One design serves two places in a small hot-air engine, linking a crank to a power piston and another to a displacer. That makes 20,000 a year.

- Datum: the crank pin's axis. The wrist pin is 53 mm away and parallel. Both pins are 2 mm hardened dowels.
- Crank throws are 4.5 and 6.4 mm, at up to 1,500 rpm.
- At the wrist pin the rod works in a slot 1.5 mm wide, whose floor is 3.5 mm beyond the pin.
- Soft collars locate the rod on the crank pin. With the outer one off, the crank end must swing 3.5 mm sideways, by hand, to clear the pin.
- Largest force: 3.4 N, push or pull.
- It runs dry, at room temperature, in full view.

Sideways swing settles the thickness. Clearing the pin takes 3.5 mm in 53 mm, or 3.8°. A 1 mm rod in the 1.5 mm slot, with 2.1 mm eyes on 2 mm pins, allows more than 4°.

At 20,000 a year it is stamped from 1 mm stainless 304 strip. The eyes are then finished to size and the edges tumbled.

The small end is 4.4 mm wide with a 2.2 mm end radius, so it turns clear of the slot's floor. The rod widens to 7 mm at the crank end. Two holes, 3.4 and 2.8 mm, lighten that end and leave at least 1.5 mm of metal each side.

Strength isn't close. Taking the 3 mm left beside the larger hole as the width all along, it buckles at π² × 193,000 × 0.25/53² = 170 N, against 3.4 N.

The model, in CadQuery:

```python
"""Connecting rod. Big end at the origin, small end along +x."""

import cadquery as cq

LINK_L, LINK_T, BIG_END, BIG_END_R, SMALL_END, LINK_TAPER = 53, 1, 7, 2.5, 4.4, 33
LINK_HOLES = ((7.2, 3.4), (13.2, 2.8))  # distance from the crank pin, diameter
PIN_D = 2  # ISO 8734 hardened pins
EYE_D = PIN_D + 0.1

link = (
    cq.Workplane("XY")
    .moveTo(-BIG_END / 2, -BIG_END / 2)
    .lineTo(0, -BIG_END / 2)
    .lineTo(LINK_TAPER, -SMALL_END / 2)
    .lineTo(LINK_L, -SMALL_END / 2)
    .threePointArc((LINK_L + SMALL_END / 2, 0), (LINK_L, SMALL_END / 2))
    .lineTo(LINK_TAPER, SMALL_END / 2)
    .lineTo(0, BIG_END / 2)
    .lineTo(-BIG_END / 2, BIG_END / 2)
    .close()
    .extrude(LINK_T / 2, both=True)
    .edges("|Z").edges("<X").fillet(BIG_END_R)
)
for x, d in ((0, EYE_D), (LINK_L, EYE_D), *LINK_HOLES):
    link = link.faces(">Z").workplane(origin=(x, 0, 0)).hole(d)

result = link
```
